Hides the motor and belt at the foot of a vertical screw drive, and keeps hands off.

Datum: the drive screw's axis, z = 0 on top of its lower bearing block; x toward the instrument's middle, y away from the operator.

- Motor: axis at y −90, 57 mm square, from z −24 up to 48, leads on the side toward the instrument's middle.
- Belt: between z −48 and −38, from the motor to a pulley on the screw's axis, 32 mm over its flanges. A guard closes it in from below and all round, from the motor plate down to z −53.
- Motor plate: z −30 to −24, front edge at y −121.5, with M3 threads at x 10 and 34, z −27.
- A carriage comes down to z 30; its front is at y −58.
- The motor's leads need tying down.
- Indoors, motor warm to the touch. One per instrument, 25 a year.

The carriage sets the depth. Sheet of 1.5 mm 5052-H32, laser cut and folded, makes a front 85 mm wide and 130 mm high with flanges on both sides and the top. The side flanges end at y −61, so the carriage passes 3 mm behind them even though the cover rises to z 69. That height clears the motor by about 19 mm, and inboard there are 24 mm beside it for its leads.

On the inboard side, the lowest 35 mm of the flange runs on to y 17. It covers the belt and the far pulley, whose flange ends at y 16. This tail stays below z −26, well under the carriage.

The front lies on the motor plate's edge, and two M3 screws hold it there, so the cover comes off forward without touching the drive. Underside and back stay open, which lets the motor's warmth out. Four 7 x 3.5 mm slots in the front take cable ties, two at z −8 and two at z −20, where the lower two clear the motor plate by 2.25 mm. At z −30 they would lie half over the plate's edge, with only 1.75 mm open, and the plate would bear on the sheet between them and the upper two, so that no tie could loop from one to the other. The leads are tied at x 44, beside the motor; at x −14 it stands only 3 mm behind the sheet. Two 3.5 mm holes in the front and two 4 mm holes in the tail hold nothing on this instrument and can be left out; the model still has them. At 25 a year, folding needs no tool of its own.

The part in build123d (millimetres):

```python
"""Left motor cover. Hides the motor of the vertical screw drive and its belt."""

from build123d import *

X, Y, Z = Vector(1, 0, 0), Vector(0, 1, 0), Vector(0, 0, 1)
CUT = Mode.SUBTRACT
CLEAR = {2: 2.4, 3: 3.4, 4: 4.5, 5: 5.5, 6: 6.6, 8: 9}
LEAD_IN = 0.5
REAMER_ROOM = 0.5
BLOCK_T = 24
MOTOR_PLATE_T = 6
MOTOR_COVER_X, MOTOR_COVER_Y, MOTOR_COVER_Z, COVER_SHEET = (-54, 31), -123, (-64, 69), 1.5
STOP_PIN = (-22, 52)
CHAIN_X = STOP_PIN[0]


def outline(corners):
    """A polygon through corners (u, v); a third number rounds that corner."""
    turning = sum(a[0] * b[1] - a[1] * b[0] for a, b in zip(corners, [*corners[1:], corners[0]]))
    with BuildSketch() as sketch:
        Polygon(*[c[:2] for c in corners][:: 1 if turning > 0 else -1], align=None)
        for u, v, radius in (c for c in corners if len(c) > 2 and c[2]):
            fillet(sketch.vertices().sort_by_distance((u, v, 0))[0], radius)
    return sketch.sketch


def rectangle(u, v, radius=0):
    """The corners of a rectangle over the spans u and v."""
    return [(u[0], v[0], radius), (u[1], v[0], radius), (u[1], v[1], radius), (u[0], v[1], radius)]


def about(size, middle=0):
    return middle - size / 2, middle + size / 2


def prism(axis, span, shape, mode=Mode.ADD):
    """A sketch or corners extruded over span: along X it is drawn in (y, z), along Y in (x, z), along Z in (x, y)."""
    plane = Plane.YZ if axis is X else Plane.XZ if axis is Y else Plane.XY
    sketch = outline(shape) if isinstance(shape, list) else shape
    extrude(Pos(axis * min(span)) * (plane * sketch), amount=abs(span[1] - span[0]), dir=axis, mode=mode)


def hole(points, way, d, depth, pitch=0, fit=False, flat=False, sink=0, counter=None):
    """Holes from points along way. pitch: tapped, with a run-out; fit: reamed or bored, with a lead-in;
    flat: with a flat floor; sink: the countersink's diameter; counter: the counterbore's diameter and depth."""
    r = d / 2
    mouth = sink / 2 if sink else r + LEAD_IN * fit
    corners = [(0, 0), (counter[0] / 2, 0), (counter[0] / 2, counter[1]), (r, counter[1])] if counter else [(0, 0), (mouth, 0)] + [(r, mouth - r)] * (mouth > r)
    under, run_out = (pitch / 2, 3 * pitch) if pitch else (0.1, REAMER_ROOM) if fit and not flat else (0, 0)
    corners += [(r, depth), *[(r - under, depth), (r - under, depth + run_out)] * bool(run_out), (0, depth + run_out)]
    cutter = revolve(Plane.XZ * outline(corners), Axis.Z, mode=Mode.PRIVATE)
    with Locations(*[Plane(point, z_dir=way) for point in points]):
        add(cutter, mode=CUT)


def flange(start, end, out, up, t, shape):
    """Folds a flange, inside radius t, on the edge from start to end of a sheet's outer face.
    out points off that edge, up the way it folds; shape is its height or its corners (along, up)."""
    start, end = Vector(start), Vector(end)
    along, length = (end - start).normalized(), (end - start).length
    with BuildSketch() as bend:
        with Locations((0, 2 * t)):
            Circle(2 * t)
            Circle(t, mode=CUT)
        Rectangle(2 * t, 2 * t, align=Align.MIN, mode=Mode.INTERSECT)
    extrude(Plane(start, out, out.cross(up)) * bend.sketch, amount=length, dir=along)
    corners = shape if isinstance(shape, list) else rectangle((0, length), (2 * t, shape))
    extrude(Plane(start + out * t, along, along.cross(up)) * outline(corners), amount=t, dir=out)


def tie_slots(places):
    """For cable ties."""
    with BuildSketch() as slots:
        with Locations(*places):
            SlotOverall(7, 3.5)
    return slots.sketch


def cover_screws():
    return [(x, -BLOCK_T - MOTOR_PLATE_T / 2) for x in about(24, CHAIN_X)]


side = -1

t, (inner, outer), (bottom, top), front = COVER_SHEET, MOTOR_COVER_X, MOTOR_COVER_Z, MOTOR_COVER_Y
a, b, low, high, deep = side * (inner + 2 * t), side * (outer - 2 * t), bottom + 2 * t, top - 2 * t, 62
guard = [(0, 2 * t), (high - low, 2 * t), (high - low, deep, 2), (35, deep, 1), (35, 140, 2), (0, 140, 2)]
with BuildPart() as cover:
    prism(Y, (front, front + t), rectangle((a, b), (low, high)))
    flange((b, front, low), (b, front, high), X * side, Y, t, deep)
    flange((a, front, low), (a, front, high), X * -side, Y, t, guard)
    flange((a + side * t, front, high), (b - side * t, front, high), Z, Y, t, deep - 2)
    hole([(side * x, front, z) for x, z in cover_screws()], Y, CLEAR[3], t)
    hole([(side * (inner + outer) / 2, front, z) for z in (-42, -50)], Y, 3.5, t)
    hole([(side * inner, -7, z) for z in (-31, -56)], X * side, 4, t)
    prism(Y, (front, front + t), tie_slots([(side * x, z) for x in (-44, 14) for z in (-8, -20)]), CUT)  # all above the motor plate, which bears on the front

result = cover.part
```
